- Passes charging current from a dock's sprung pin into a robot's circuit board: 5 V, 1 A.
- Heights are from the board's underside, in mm.
- Board: 1.6 thick, with two plated holes, 1.2 across and 4.3 apart.
- Dock pin: 2 across, pushes upward with 0.4 N and slides in from the front each time the robot parks. Its touching height is 1.5 below the board.
- Housing: the part hangs in a window 5 wide and 6.3 long, which widens upward.
- Fingers and household dust reach the face, and it must not tarnish.
- 40,000 a year.

The pin's upward push should go into the board and leave the solder alone. So the contact is a bridge whose legs end in shoulders on the board's underside. Only two tails, 1 mm wide, go on through the holes, and they stand 0.3 mm out at the top for soldering.

The touching face lies 1.5 mm below the board. It is 6 mm long, with a flat 3.4 mm wide between the bends, so a robot that parks a little askew still connects.

Brass strip 0.3 mm thick conducts well, bends to a 0.3 mm inner radius and solders easily. At 0.4 N in the middle of the 4.3 mm span the bending stress is about 5 MPa, which is low. Gold over nickel keeps the face from tarnishing.

At 40,000 a year a stamping tool that blanks the strip and bends both legs is the cheap way to make it.

The part in build123d (millimetres):

```python
"""Charging contact. A gold bridge that is soldered to the bare board by two tails; its shoulders stand on the board's underside, at z = 0."""

from build123d import *

RECESS_Z = 13.1
CONTACT = (4.6, 6)
CONTACT_T = 0.3
TAIL_W = 1
TAIL_OVER = 0.3
BOARD_Z = 14.6
BOARD_T = 1.6

t, half, low, top = CONTACT_T, CONTACT[0] / 2, RECESS_Z - BOARD_Z, BOARD_T + TAIL_OVER
with BuildPart() as contact:
    with BuildSketch(Plane.XZ):
        with BuildLine():
            outer = FilletPolyline((-half, top), (-half, low), (half, low), (half, top), radius=2 * t)
            inner = FilletPolyline((t - half, top), (t - half, low + t), (half - t, low + t), (half - t, top), radius=t)
            Line(outer @ 0, inner @ 0)
            Line(outer @ 1, inner @ 1)
        make_face()
    extrude(amount=CONTACT[1] / 2, both=True)
    with GridLocations(0, CONTACT[1] + TAIL_W, 1, 2):
        Box(*CONTACT, top, align=(Align.CENTER, Align.CENTER, Align.MIN), mode=Mode.SUBTRACT)

result = contact.part
```
